- Holds two battery packs in a slot in the top of a drone's plastic tank; packs are changed by hand, without tools.
- Datum: tops of four M4 bosses, z = 0, spaced 88 mm across and 140 mm along.
- Slot: 140 mm wide, floor 1.5 mm below the bosses; a channel 40 mm wide and 23 mm deep runs along its middle.
- Packs: each 65 × 230 × 81 mm and 2.9 kg, side by side on a 5 mm foam pad. They come in from the rear, tilted by up to 1.4°.
- A 25 × 1.2 mm strap goes round packs and tray near the rear.
- A hose crosses 94 mm above the bosses at the front.
- Full thrust with an empty tank gives 3.2 g, so the packs press with 183 N.
- Spray and rinsing water.
- 200 a year.

At 200 a year a bent sheet needs no tool of its own. I use 2 mm aluminium 5052-H32, which bends over a 2 mm inside radius without cracking, laser-cut and anodised.

The base is 130 mm wide, the width of two packs. Standing on the bosses, it leaves 1.5 mm beneath for the strap. Each boss takes 46 N at full thrust.

A 60 mm wide hood at the front reaches over both packs. Its inside height is the pad, the pack and 0.5 mm of play, and its top is at 90.5 mm, below the hose. At the rear two lips, 12 mm high, stand 5 mm above the pad. A pack tilted 1.4° lifts its rear end 5.6 mm, slides under the hood and drops behind its lip. Hood and lips stand 232 mm apart for the 230 mm packs. The strap then only has to keep the rear down.

Eight slots of 66 × 12 mm lighten the base. A tab between the lips hangs in the channel.

The part in CadQuery (millimetres):

```python
"""Battery tray. Its underside is z = 0. The packs slide under the hood in front and drop behind the two lips; the tab between these hangs in the tank's channel."""

import cadquery as cq

CLEAR = {3: 3.4, 4: 4.5, 5: 5.5, 8: 8.4}
PACK = (65, 230, 81)
TRAY_T, TRAY_END, TRAY_TAB = 2, 114, (30, 18)
TRAY_SCREWS = (88, 140)
PAD_T = 5
TRAY_HOOD = (60, 20)
TRAY_LIP = (24, 12)
TRAY_LIP_X = 46


def corners(length, width):
    return [(x * length / 2, y * width / 2) for x in (-1, 1) for y in (-1, 1)]


def outline(points, radii, x, width):
    """A closed polygon in YZ, extruded to width about x; radii gives the corners that are rounded, by their number."""
    body = cq.Workplane("YZ", origin=(x - width / 2, 0, 0)).polyline(points).close().extrude(width)
    for k, radius in radii.items():
        body = body.edges(cq.selectors.NearestToPointSelector((x, *points[k]))).fillet(radius)
    return body


def tray_slots(plate):
    """Lightening slots."""
    return plate.rarray(1, 24, 1, 8).slot2D(66, 12).cutThruAll()


HOOD_H = 2 * TRAY_T + PAD_T + PACK[2] + 0.5
TRAY_FLANGES = [(0, TRAY_HOOD[0], 1, 1, HOOD_H), *((x, TRAY_LIP[0], -1, 1, TRAY_LIP[1]) for x in (-TRAY_LIP_X, TRAY_LIP_X)), (0, TRAY_TAB[0], -1, -1, TRAY_TAB[1] + TRAY_T)]

end, t = TRAY_END, TRAY_T
tray = (
    cq.Workplane("XY")
    .rect(2 * PACK[0], 2 * end - 2 * t)
    .extrude(t)
    .edges("|Z")
    .fillet(5)
    .faces(">Z")
    .workplane(origin=(0, 0, 0))
)
tray = tray_slots(tray).pushPoints(corners(*TRAY_SCREWS)).hole(CLEAR[4])

for x, width, way, up, height in TRAY_FLANGES:
    back = end + 2 * t - TRAY_HOOD[1]
    top = [(back, height), (back, height - t), (end + t, height - t)] if way > 0 else [(end + t, height)]
    points = [(end + t, t), (end - t, t), (end - t, 0), (end + 2 * t, 0), (end + 2 * t, height), *top]
    radii = {0: t, 3: 2 * t, **({4: 2 * t, 7: t} if way > 0 else {})}
    tray = tray.union(outline([(way * y, t / 2 + up * (z - t / 2)) for y, z in points], radii, x, width))

result = tray
```
